This plate is the lower half of the clamp that holds a small quadcopter's four arms, and the base for its electronics. We need 60 a year. Datum: aircraft centre, nose toward -x, sizes in mm.

- Arms, 12 wide and 6 thick, lie on top at 37° to the x axis, with M3 bolts at radii 50, 63 and 76. A second plate closes them from above.
- Motor controller above and rangefinder bracket below: four M3 on a 30.5 square.
- Battery socket: body 32 x 15 at (10, 82), M2.5 screws 40 apart along x.
- Two 5.5 leads pass at (±12, 24.5), in grommets for 8 holes. Capacitor legs, 5 apart, pass at (0, 24.5).
- Camera plate below: M3 at (-52, ±9) and (-40, 0).
- Six thin leads pass at x = 45, from y = -13 to 9.

In a hard landing each arm brings 10 N m of bending.

The two plates take the arm's bending as a pair of in-plane forces. With this plate 2.5 thick and a closing plate of about 2, their middles are some 8 mm apart, so 10 N m gives about 1.2 kN. Even if one lug carried all of it, the net section at a bolt is (16 - 3.2) × 2.5 = 32 mm², or 38 MPa. Carbon-fibre epoxy sheet of 500 MPa has ample room and keeps the plate light.

The outline follows the interfaces: a 116 x 72 rectangle, four lugs 16 wide along the arms, and a tongue 50 wide that reaches out to the battery socket. All of it is one flat routed profile. The socket's window has 1.5 corners that a small cutter can make.

The thin leads share one 9 x 30 slot, wide enough for a rubber edge guard, because a cut carbon edge would chafe them. The main leads get 8 mm holes for their grommets.

The part in build123d (millimetres):

```python
"""Lower plate."""

import math
from build123d import *

QUADRANTS = [(-1, -1), (-1, 1), (1, 1), (1, -1)]  # front left, front right, rear right, rear left
SIDES = (-1, 1)
THICK = 2.5
INSIDE_R = 1.5  # least inside corner of a routed plate
CLEAR_25, CLEAR_3 = 2.7, 3.2  # clearance holes for M2.5 and M3
STACK = 30.5  # the square of holes on flight and motor controllers
CAGE_H = 320
ARM_ANGLE = 37
MOUNT_R = 76
ROOT_BOLTS = (50, 63)
LUG_W = 16
CENTRE_X, CENTRE_Y = 58, 36
CABLE_SLOT_X, CABLE_SLOT = 45, (9, 30, 3)  # width, length and corner
MAIN_X = 10
MAIN_Y = 82
MAIN_HOLES = 40
MAIN_BODY = (32, 15)
ESC_PAD_X, ESC_PAD_Y, CAPACITOR_PITCH = 12, 24.5, 5
MAIN_LEAD_HOLE = 8
GIMBAL_BOLTS = [(-52, -9), (-52, 9), (-40, 0)]


def cos(degrees):
    return math.cos(math.radians(degrees))


def sin(degrees):
    return math.sin(math.radians(degrees))


def on_arm(radius, sx=1, sy=1, aside=0):
    """A point in plan on an arm; aside is toward the fore-and-aft centre line."""
    return (sx * (radius * cos(ARM_ANGLE) + aside * sin(ARM_ANGLE)), sy * (radius * sin(ARM_ANGLE) - aside * cos(ARM_ANGLE)))


def on_arms(*radii):
    return [on_arm(r, sx, sy) for sx, sy in QUADRANTS for r in radii]


def grid(x, y):
    """The four corners of a rectangle of holes."""
    return [(sx * x / 2, sy * y / 2) for sx, sy in QUADRANTS]


def strip(a, b, width):
    """A round-ended strip from a to b, in the open sketch."""
    with Locations(((a[0] + b[0]) / 2, (a[1] + b[1]) / 2)):
        SlotCenterToCenter(math.dist(a, b), width, rotation=math.degrees(math.atan2(b[1] - a[1], b[0] - a[0])))


def corners(wires):
    """The vertices at which wires turn sharply."""
    found = []
    for wire in wires:
        for vertex in wire.vertices():
            ways = [e.tangent_at(t) for e in wire.edges() for t in (0, 1) if (e @ t - Vector(vertex)).length < 1e-4]
            if len(ways) == 2 and abs(ways[0].dot(ways[1])) < 0.999:
                found.append(vertex)
    return found


def drill(points, diameter):
    """Through holes along z, in the open part."""
    with Locations(*points):
        Cylinder(diameter / 2, 2 * CAGE_H, mode=Mode.SUBTRACT)


MAIN_SCREWS = [(MAIN_X + s * MAIN_HOLES / 2, MAIN_Y) for s in SIDES]
ESC_PADS = [(s * ESC_PAD_X, ESC_PAD_Y) for s in SIDES]


def lugs():
    """Four lugs under the arm roots, in the open sketch."""
    for end in on_arms(MOUNT_R):
        strip((0, 0), end, LUG_W)


def cable_slot():
    with Locations((CABLE_SLOT_X, 0)):
        RectangleRounded(*CABLE_SLOT, mode=Mode.SUBTRACT)


with BuildPart() as plate:
    with BuildSketch() as plan:
        Rectangle(2 * CENTRE_X, 2 * CENTRE_Y)
        lugs()
        with Locations((MAIN_X, 0)):
            Rectangle(MAIN_HOLES + 10, MAIN_Y + 11, align=(Align.CENTER, Align.MIN))
        fillet(corners([plan.face().outer_wire()]), 2.5)
        cable_slot()
        with Locations((MAIN_X, MAIN_Y)):
            RectangleRounded(MAIN_BODY[0] + 0.4, MAIN_BODY[1] + 0.4, INSIDE_R, mode=Mode.SUBTRACT)
        with Locations((0, ESC_PAD_Y)):
            SlotCenterToCenter(CAPACITOR_PITCH, 4, mode=Mode.SUBTRACT)
    extrude(amount=THICK)
    drill(ESC_PADS, MAIN_LEAD_HOLE)
    drill(on_arms(*ROOT_BOLTS, MOUNT_R) + grid(STACK, STACK) + GIMBAL_BOLTS, CLEAR_3)
    drill(MAIN_SCREWS, CLEAR_25)

result = plate.part
```
